Needed: 300 rods a year, each joining an air piston to the guided shaft of a wafer lifter without passing side load. Heights start at the rod's seat in the piston, a recess 8 mm across and 1.5 mm deep over an M5 thread 7.7 mm deep. The rod slides 16 mm through an 8 H7 bronze bush and a rubber seal; with the piston raised, the bush ends at 19.5 mm. At the top it is caught in a pocket, 13.6 mm across and 3.5 mm deep, whose ceiling lies at 47.5 mm and has a 9 mm hole in its middle. A plate with a 9.6 mm hole closes the pocket from below. The rod must float 0.8 mm sideways in every direction, with 0.06 ±0.01 mm of end play. It pushes with 157 N and pulls with 132 N.

End play of 0.06 ±0.01 mm is finer than I want to hold on two separate parts. The head is therefore turned with stock and its top ground last, to suit the pocket it will live in; nominally it is 3.44 mm thick.

Its diameter is 12 mm, which leaves 0.8 mm each way in the pocket. At full float the head still covers both the 9 mm hole above and the 9.6 mm hole below. Centred, it pushes on a ring from 9 to 11 mm: 157 N / 31 mm² = 5 MPa.

The stem is ground to 7.97 mm for bush and seal. The material is 303 stainless, which turns cleanly and does not rust. An M5 stud 6.5 mm long, with a thread relief, draws the shoulder down in the piston. A 2.5 mm cross hole at 39 mm takes a tommy bar. Even with the piston lowered it stays 2 mm clear of the bush.

The model, in CadQuery:

```python
"""Piston rod."""

import cadquery as cq

LEAD = 0.3  # lead-in at bores and shaft ends
TOMMY_D = 2.5  # holes for a tommy bar or pin spanner
CASE_TOP = 12
BELLOWS_L = 36
LIP_T = 0.3
NECK_L = 3.2
BELLOWS_RING_T = 10
BELLOWS_RING_Z = CASE_TOP - BELLOWS_RING_T
BELLOWS_Z = BELLOWS_RING_Z - NECK_L - LIP_T - BELLOWS_L
HUB_L = 10
COLLAR_Z = HUB_L + NECK_L + LIP_T
SHAFT_Z = BELLOWS_Z - COLLAR_Z
SPLINE_L = 94
SPLINE_Z = SHAFT_Z - SPLINE_L
END_Z, END_T = -247, 21
BARREL_L = 32
SOCKET_H = 6
BARREL_Z = END_Z + END_T - SOCKET_H
BUMPER_T = 1.5
BUMPER_SINK = 1
ROD_D = 8
PISTON_L = 14
PISTON_PILOT = 1.5
PISTON_Z = BARREL_Z + BARREL_L - (BUMPER_T - BUMPER_SINK) - PISTON_L
DOG_T = 16
DOG_SLOT_H = 3
DOG_Z = SPLINE_Z + DOG_SLOT_H - DOG_T
ROD_HEAD_D = 12
DOG_POCKET_H = 3.5
ROD_Z = PISTON_Z + PISTON_L - PISTON_PILOT
ROD_FLOAT = 0.06  # end play of the rod's head between dog and keeper; the head is ground to suit its dog, within 0.01
ROD_L, ROD_HEAD_T, ROD_STUD, ROD_TOMMY = DOG_Z + DOG_POCKET_H - ROD_Z, DOG_POCKET_H - ROD_FLOAT, 6.5, 39
ROD_FIT = ROD_D - 0.03
RELIEF_W = 1.3  # thread reliefs

stud = (
    cq.Workplane("XY", origin=(0, 0, -ROD_STUD))
    .circle(5 / 2)
    .extrude(ROD_STUD - RELIEF_W)
    .faces("<Z")
    .edges()
    .chamfer(0.5)
)
relief = cq.Workplane("XY", origin=(0, 0, -RELIEF_W)).circle(3.8 / 2).extrude(RELIEF_W)
shank = (
    cq.Workplane("XY")
    .circle(ROD_FIT / 2)
    .extrude(ROD_L - ROD_HEAD_T)
    .faces("<Z")
    .edges()
    .chamfer(0.5)
)
head = (
    cq.Workplane("XY", origin=(0, 0, ROD_L - ROD_HEAD_T))
    .circle(ROD_HEAD_D / 2)
    .extrude(ROD_HEAD_T)
    .faces("<Z")
    .edges()
    .chamfer(LEAD)
    .faces(">Z")
    .edges()
    .chamfer(0.5)
)
tommy_hole = (
    cq.Workplane("YZ", origin=(0, 0, ROD_TOMMY))
    .circle(TOMMY_D / 2)
    .extrude(ROD_D, both=True)
)

result = stud.union(relief).union(shank).union(head).cut(tommy_hole)
```
